Twenty a year are needed of the housing in which a drone's nose leg turns. Datum: the steering axis, at the top of the leg's collar.

- The leg is 16 mm in diameter and turns in two plastic bushes, 20.08 mm outside and 12 mm long. Each has a 3 mm flange of 24 mm.
- Bushes and housing fit between the collar and a steering arm 62.3 mm above it, with a little end play.
- A plywood bulkhead 6 mm thick has its front face 16 mm aft of the axis. Its four 4.5 mm holes lie 21.5 mm to each side, 10 and 52 mm up. M4 x 12 screws come through from behind, on 0.8 mm washers.
- Load: 254 N aft at the wheel's axle, 227.5 mm below the datum.

The height follows from the stack: 62.3 mm less two flanges of 3 mm leaves 56 mm for the block and 0.3 mm of end play.

The wheel's drag tips the block about its lower rear edge. That edge is 230.5 mm above the axle, so the moment is 58.5 N m. The upper screws, 49 mm higher, hold it with about 600 N each. This suits M4 in aluminium, and 5.2 mm of thread is engaged.

I mill the block from 6061 bar. One 20 mm bore runs right through, so both bushes lie on one line, and each is pressed in with 0.08 mm of interference. Round the bore there is 3 mm of wall. Toward the bulkhead the body stays 26 mm wide and runs into a flange 52 mm wide and 7 mm thick, with 7.5 mm fillets where the bending passes from one to the other. The flange's four threads are tapped in a jig.

The model, in CadQuery:

```python
"""Steering block. X runs aft and Z up the steering axis; Z = 0 is the block's underside, 3 mm above the datum."""

import cadquery as cq

NOSE_PLY = 6
NOSE_FRAME_X = 299
NOSE_X = 280
BLOCK_HEIGHT = 56
BUSH = 20
BLOCK_SCREWS = [(y, z) for y in (-21.5, 21.5) for z in (7, 49)]

BLOCK_BACK = NOSE_FRAME_X - NOSE_PLY / 2 - NOSE_X

web = cq.Workplane("XY").box(BLOCK_BACK, 26, BLOCK_HEIGHT, centered=(False, True, False))
flange = (
    cq.Workplane("XY")
    .box(7, 52, BLOCK_HEIGHT, centered=(False, True, False))
    .translate((BLOCK_BACK - 7, 0, 0))
)
bush = cq.Workplane("XY").circle(BUSH / 2).extrude(BLOCK_HEIGHT)
screws = (
    cq.Workplane("YZ", origin=(BLOCK_BACK, 0, 0))
    .pushPoints(BLOCK_SCREWS)
    .circle(4 / 2)
    .extrude(-8)
)

housing = (
    cq.Workplane("XY")
    .circle(13)
    .extrude(BLOCK_HEIGHT)
    .union(web)
    .union(flange)
    .edges("|Z")
    .edges(cq.selectors.BoxSelector((BLOCK_BACK - 7.1, -14, 0), (BLOCK_BACK - 6.9, 14, BLOCK_HEIGHT)))
    .fillet(7.5)
    .cut(bush)
    .cut(screws)
)

result = housing
```
